This is the turning upper shell of an underwater camera head, at 30 bar in seawater; it swings 70° each way about a fixed spindle, and 12 are made a year. Heights run from its lower end: a 69.9 mm spigot enters there, held by three radial M4 set screws at 5 mm and sealed by an O-ring on a 68 mm bore at 13.5 mm; a gear drive 61 mm across fills the inside up to 75 mm; a 9 x 5 mm bush for a pinion sits above that, 19 mm off the axis. The spindle carries a 26 mm bearing from 78 to 83 mm, a 30 mm one from 91 to 98 mm under a circlip, then a 35 x 6 mm lip seal on a loose ring that passes on 1.9 kN, while a fixed 76 mm top, 110 mm up, holds a 4 mm stop pin that reaches down to 106 mm at a radius of 30 mm.

One piece has to hold the bearings, the seal and the sea. It is turned from 316: the drive room is bored from below, and the bearing and seal seats from above, so that those run true to each other.

The outside is 76 mm, flush with the fixed top. Over the 68 mm bore the wall is 4 mm and carries 3 x 38 / 4 = 29 MPa. At the mouth the bore opens to 70 mm, and a cone leads back to 68 mm, so the O-ring passes the screw holes without touching them.

The seats grow upward, 26, 30 and 35 mm, so bearings, circlip and seal all enter from the top. The ledge between 30 and 35 mm takes the seal's 1.9 kN at about 11 MPa, chamfers taken off.

A groove 4.5 mm wide and 3.5 mm deep is milled in the top face. Its ends meet the pin at 70° each way. The pinion's bush seat is reamed into the ceiling.

The part in FreeCAD (millimetres):

```python
"""Pan body. z is up; the lower end, from which the brief's heights run, lies at z = 47."""

import math
import FreeCAD as App
import Part
from FreeCAD import Vector

COLUMN_D = 76
LOWER_SEAM = 47
UPPER_SEAM = 156
SPIGOT_D = 70
SEAM_SCREW_Z = 52
SEAM_STEP_Z = 55.5
SEAM_SEAL_D = 68
PAN_RANGE = 70
PAN_STOP_R = 30
PAN_STOP = (4, 12)
PAN_STOP_GROOVE = (4.5, 3.5)
PAN_SEAL_Z = 149.7
PAN_CLIP_Z = 145
PAN_BEARING_Z = (125, 138)
PAN_CEILING = 122
PAN_SEAL = (20, 35, 6)
BACKING_FLANGE = 1.5
PINION_BUSH = (5, 9, 5)
MODULE = 1
PAN_TEETH = 21
PINION_TEETH = 17
GEAR_OFFSET = MODULE * (PAN_TEETH + PINION_TEETH) / 2
Z = Vector(0, 0, 1)
GRIP = 0.01


def polar(radius, angle, z=0):
    return Vector(radius * math.cos(math.radians(angle)), radius * math.sin(math.radians(angle)), z)


def contour(rows, sign, edge):
    """Radius and z along rows: the first z, then (diameter, to z) or (diameter, to diameter, to z). Corners that lead into a fit are chamfered."""
    z, spans = rows[0], []
    for row in rows[1:]:
        spans.append((row[0] / 2, row[-2] / 2 if len(row) == 3 else row[0] / 2, z, row[-1]))
        z = row[-1]
    points = []
    for k, (r0, r1, z0, z1) in enumerate(spans):
        before, after = (max((sign * r for s in some for r in s[:2]), default=-999) for some in (spans[:k], spans[k + 1:]))
        a, b = (max(0, min(edge, sign * r0 - top)) if r0 == r1 > 0 else 0 for top in (before, after))
        points += [(r0 - sign * a, z0), (r0, z0 + a), (r1, z1 - b), (r1 - sign * b, z1)]
    return [p for k, p in enumerate(points) if not k or math.dist(p, points[k - 1]) > 1e-6]


SEAM_SCREWS = (30, 150, 270)
edge = 0.4
outside = contour((LOWER_SEAM, (COLUMN_D, UPPER_SEAM)), 1, edge)
inside = contour(
    (
        LOWER_SEAM, (SPIGOT_D, SEAM_STEP_Z), (SPIGOT_D, SEAM_SEAL_D, SEAM_STEP_Z + 2.5), (SEAM_SEAL_D, PAN_CEILING), (23, PAN_BEARING_Z[0] - 0.3), (26 - GRIP, PAN_BEARING_Z[1]),
        (30 - GRIP, PAN_CLIP_Z), (31.4, PAN_CLIP_Z + 1.3), (30 - GRIP, PAN_SEAL_Z - BACKING_FLANGE), (PAN_SEAL[1], UPPER_SEAM),
    ),
    -1,
    edge,
)
section = [Vector(r, 0, z) for r, z in inside + outside[::-1]]
body = Part.Face(Part.makePolygon(section + section[:1])).revolve(Vector(0, 0, 0), Z, 360)

# the groove's ends stop the pan
wide, deep = PAN_STOP_GROOVE
half = PAN_RANGE - math.degrees((wide - PAN_STOP[0]) / 2 / PAN_STOP_R)
start, end = 270 - half, 270 + half
floor = UPPER_SEAM - deep
r_in, r_out = PAN_STOP_R - wide / 2, PAN_STOP_R + wide / 2
slot = Part.Wire([
    Part.Arc(polar(r_out, start, floor), polar(r_out, 270, floor), polar(r_out, end, floor)).toShape(),
    Part.Arc(polar(r_out, end, floor), polar(PAN_STOP_R, end, floor) + polar(wide / 2, end + 90), polar(r_in, end, floor)).toShape(),
    Part.Arc(polar(r_in, end, floor), polar(r_in, 270, floor), polar(r_in, start, floor)).toShape(),
    Part.Arc(polar(r_in, start, floor), polar(PAN_STOP_R, start, floor) + polar(wide / 2, start - 90), polar(r_out, start, floor)).toShape(),
])
body = body.cut(Part.Face(slot).extrude(Vector(0, 0, deep)))

# M4 seam screws
for angle in SEAM_SCREWS:
    body = body.cut(Part.makeCylinder(4 / 2, 3.2, polar(COLUMN_D / 2, angle, SEAM_SCREW_Z), polar(-1, angle)))

# reamed blind hole for the pinion's bush, with the drill that goes before the reamer
at = Vector(0, -GEAR_OFFSET, PAN_CEILING)
d, depth = PINION_BUSH[1] - 0.25, PINION_BUSH[2] + 0.6
body = body.cut(Part.makeCylinder(PINION_BUSH[1] / 2, PINION_BUSH[2], at))
body = body.cut(Part.makeCylinder(d / 2, depth, at))
body = body.cut(Part.makeCone(d / 2, 0, 0.3 * d, at + Z * depth))

result = body.removeSplitter()
Part.show(result)
```
